In a robot's hip, the leg rolls between two cheeks of a fork. A drive carries it at the rear cheek; at the front one it turns on a pin in a ball bearing. The part wanted holds that bearing in the front cheek.

From the roll axis and the cheek's front face:
- the cheek has a recess 56 mm across and 5 deep, then a 22 mm hole for the pin;
- eight M3 threads lie in the recess floor at radius 22.5, at 22.5 degrees and every 45 after;
- the bearing is 17 x 26 x 5 mm and sits from 4 mm behind the face to 1 mm ahead of it.

The bearing takes up to 1.3 kN across its axis. It is fitted on the bench, and the assembly then goes in from the front. We need 20 a year.

The bearing must be concentric with the recess, so I turn its seat and the outside in one chucking, from 6061-T6, and drill the screw holes afterwards.

The outside is 55.96 mm, 0.04 under the recess, and carries the radial load straight into the cheek: 1,300 N / (56 x 5 mm) is under 5 MPa. The screws only hold the part in.

The bearing seat is 25.98 mm, a light press. It opens to the front, so the bearing can be pressed in on the bench. Behind it a 1 mm floor with a 22 mm hole stops the outer ring and lets the pin through. The hub is 6.5 mm thick, which covers the full width of the bearing and leaves it standing 1.5 mm out of the cheek. The eight M3 heads are countersunk flush in the ring between bearing and rim.

CAD program (OpenSCAD, mm):

```openscad
// Hip hub. z runs forward along the roll axis from the recess floor; the cheek's front face is at z = 5.

$fn = 192;
eps = 0.01;

PRESS = 0.02;  // a pressed shaft over its hole
SLIP = 0.04;
LEAD_IN = 0.4;
CLEAR_M3 = 3.4;  // ISO 273
SUNK_HEAD = 2.24;  // ISO 10642, times the thread
BEARING_6803 = [17, 26, 5];  // ISO 15
HUB_D = 56;
HUB_T = 6.5;
HUB_SCREW_R = 22.5;

HUB_CHAMFER = 0.6;
BORE_D = 22;
SEAT_Z = 1;

// Evenly spaced places, symmetric about the second axis.
module bolt_circle(count, r) {
    for (k = [0 : count - 1])
        rotate([0, 0, 180 / count + 360 * k / count])
            translate([r, 0, 0])
                children();
}

// Cutter for a countersunk screw, from its mouth at z = 0 down.
module countersunk(m, clear, depth) {
    head = SUNK_HEAD * m;
    sink = (head - clear) / 2;
    translate([0, 0, -depth - eps])
        cylinder(d = clear, h = depth + eps);
    translate([0, 0, -sink])
        cylinder(d1 = clear, d2 = head + 2 * eps, h = sink + eps);
}

module hub_profile() {
    outer = (HUB_D - SLIP) / 2;
    seat = (BEARING_6803[1] - PRESS) / 2;  // Bore for an outer ring, N7.
    polygon([
        [BORE_D / 2, 0],
        [outer - LEAD_IN, 0],
        [outer, LEAD_IN],
        [outer, HUB_T - HUB_CHAMFER],
        [outer - HUB_CHAMFER, HUB_T],
        [seat + HUB_CHAMFER, HUB_T],
        [seat, HUB_T - HUB_CHAMFER],
        [seat, SEAT_Z],
        [BORE_D / 2, SEAT_Z]
    ]);
}

difference() {
    rotate_extrude()
        hub_profile();
    translate([0, 0, HUB_T])
        bolt_circle(8, HUB_SCREW_R)
            countersunk(3, CLEAR_M3, HUB_T);
}
```
